Inside a folding solar panel, neighbouring cell strips are joined in series by five conductors side by side, each running from the sunlit face of one strip to the back of the next; we need 12.8 million of these conductors a year. The strips lie level, 27.5 mm long in the string's direction and 0.2 mm thick, with 1.5 mm between them, and carry solderable busbars 31.35 mm apart on both sides. The string carries 1.72 A, there is 0.45 mm of encapsulant above and below the cells, and whatever covers the sunlit face costs power.

Each conductor carries a fifth of 1.72 A, or 0.34 A. Solder-coated copper ribbon of 2 x 0.15 mm loses about 1 mV over its length at that current, and five of them shade 10 mm of a strip's width.

At these numbers the ribbon comes off a reel, and the stringer kinks and cuts it in one pass, so it has one section throughout. It runs almost the full length of both cells and stops 1.5 mm short of their far edges.

Between them it steps down 0.35 mm, one cell plus its own thickness. The step takes 1 mm and sits in the middle of the 1.5 mm gap, so the bends stay off the cells' brittle edges. Their inside radius is 0.6 mm, four times the thickness. At 0.15 mm the ribbon stays well inside the encapsulant on both faces.

CAD program (CadQuery, mm):

```python
"""Tab ribbon."""

import math

import cadquery as cq
from cadquery.selectors import NearestToPointSelector

CELL_T = 0.2
CELL_L = 27.5
CELL_GAP = 1.5
TAB_W = 2
TAB_T = 0.15
TAB_R = 0.6
TAB_INSET = 1.5
TAB_KINK = 1
TAB_Y, KINK_Y = CELL_L / 2 - TAB_INSET, (CELL_L + CELL_GAP) / 2
TAB_HEAD = [(-TAB_Y, CELL_T + TAB_T / 2), (KINK_Y - TAB_KINK / 2, CELL_T + TAB_T / 2), (KINK_Y + TAB_KINK / 2, -TAB_T / 2)]
TAB_PATH = TAB_HEAD + [(2 * KINK_Y + TAB_Y, -TAB_T / 2)]
path = TAB_PATH
thickness = TAB_T
width = TAB_W
radius = TAB_R

start, kink_1, kink_2, end = path
bend = math.atan2(kink_1[1] - kink_2[1], kink_2[0] - kink_1[0])
dz = thickness / 2
dy = dz * math.tan(bend / 2)  # mitre shift of the corners at each kink

top_1, top_2 = [(y + dy, z + dz) for y, z in (kink_1, kink_2)]
bottom_1, bottom_2 = [(y - dy, z - dz) for y, z in (kink_1, kink_2)]

result = (
    cq.Workplane("YZ")
    .polyline([
        (start[0], start[1] + dz), top_1, top_2, (end[0], end[1] + dz),
        (end[0], end[1] - dz), bottom_2, bottom_1, (start[0], start[1] - dz),
    ])
    .close()
    .extrude(width / 2, both=True)
    # outside of the bends
    .edges(NearestToPointSelector((0, *top_1)) + NearestToPointSelector((0, *bottom_2)))
    .fillet(radius + thickness)
    # inside of the bends
    .edges(NearestToPointSelector((0, *bottom_1)) + NearestToPointSelector((0, *top_2)))
    .fillet(radius)
)
```
